We split the wheel's rim so that a small pneumatic tyre with a tube can be fitted by hand. You have the half next to the vehicle. Its datum is the flat face where the halves meet; depths run from there toward the vehicle.

The tyre's bead sits on a diameter of 100, at depths of 18 to 27, against a flange of 126 diameter. An 86 mm hub flange bolts flat against the inside, and its 42 mm boss passes through the middle. Four M8 bolts on a 70 circle hold the wheel on. Four M5 studs on a 62 circle, turned 45 degrees from the bolts, come from the other half and take nuts on this side, which lie in four 16 mm windows in the hub's flange.

At 1.5 bar the tyre pushes the halves apart with 2.6 kN. The tube must touch no sharp edge. Its valve leaves through the other half. Gravel, rain. 160 a year.

A round dish with an even wall is a spinning job: one former serves all 160 a year. DC01 steel flows well under the roller, and powder coat keeps rust off.

I use 1.5 mm sheet. A flat disc meets the other half, then the wall turns at a 46 mm inner radius, which clears the hub's flange by 3 mm. It steps out to the 100 mm bead seat and ends in the 126 mm flange. All bends have inside-line radii of 3 to 6.5 mm, which suits both the roller and the tube.

The halves' own four studs carry the air's push, 650 N each. Their holes here are 5.5 mm, so the nuts draw the discs together, and the wheel can come off with the tyre still inflated. The M8 holes are 9 mm; the 42.5 mm centre hole locates the rim on the boss. This half has no valve hole, because no valve passes through it. The other half's 10 mm hole, at a radius of 43.5 mm, would here too open the wall beside it to a depth of 9 mm: even deburred, it would leave the inflated tube on a cut edge and open to grit, across a gap about 6 mm wide.

CAD program (build123d, mm):

```python
"""Inner rim half."""

import math
from build123d import *

CLEAR = {2: 2.4, 2.5: 2.9, 3: 3.4, 4: 4.5, 5: 5.5, 6: 6.6, 8: 9}
RIM_T, RIM_BEAD, RIM_D, RIM_PCD = 1.5, 100, 126, 70  # 4 inch rim
BOSS_D = 42
STUD_PCD = 62
RIM_STUD = (5, 10)
RIM_LINE = [(BOSS_D / 2 + 0.25, RIM_T), (46, RIM_T), (46.4, 13), (RIM_BEAD / 2 - RIM_T, 17), (RIM_BEAD / 2 - RIM_T + 0.2, 26.5 + RIM_T), (RIM_D / 2, 29 + RIM_T)]
RIM_BENDS = (3, 4, 4, 6.5)
CUT = Mode.SUBTRACT


def outline(points, plane=Plane.XZ):
    """A polygon on that plane; a third number rounds its corner."""
    with BuildSketch(plane) as sketch:
        Polygon(*[p[:2] for p in points], align=None)
        for p in points:
            if len(p) > 2:
                fillet(sketch.vertices().sort_by_distance((*p[:2], 0))[0], p[2])
    return sketch.sketch


def at_z(points, z):
    return [(x, y, z) for x, y in points]


def circle(d, count, start=0):
    return [(d / 2 * math.cos(math.radians(start + k * 360 / count)), d / 2 * math.sin(math.radians(start + k * 360 / count))) for k in range(count)]


def bore(profile, points, way):
    """Takes a round tool of that half section (radius, depth) out at each point."""
    with BuildPart(mode=Mode.PRIVATE) as tool:
        revolve(outline([(0, 0), *profile]), Axis.Z)
    with Locations([Plane(p, z_dir=way).location for p in points]):
        add(tool.part, mode=CUT)


def holes(d, depth, points, way=(0, 0, -1), point=False):
    bore([(d / 2, 0), (d / 2, depth), (0, depth + 0.3 * d * point)], points, way)


def rim_line():
    """The inside of a rim half, from its centre hole to its lip."""
    with BuildLine() as line:
        FilletPolyline(*RIM_LINE, radius=RIM_BENDS)
    return line.wire()


stud_hole = CLEAR[RIM_STUD[0]]

with BuildPart() as rim:
    with BuildSketch(Plane.XZ):
        with BuildLine():
            add(rim_line().offset_2d(RIM_T, side=Side.RIGHT))
        make_face()
    revolve(axis=Axis.Z)
    holes(CLEAR[8], RIM_T, at_z(circle(RIM_PCD, 4, 45), RIM_T))
    holes(stud_hole, RIM_T, at_z(circle(STUD_PCD, 4), RIM_T))

result = rim.part
```
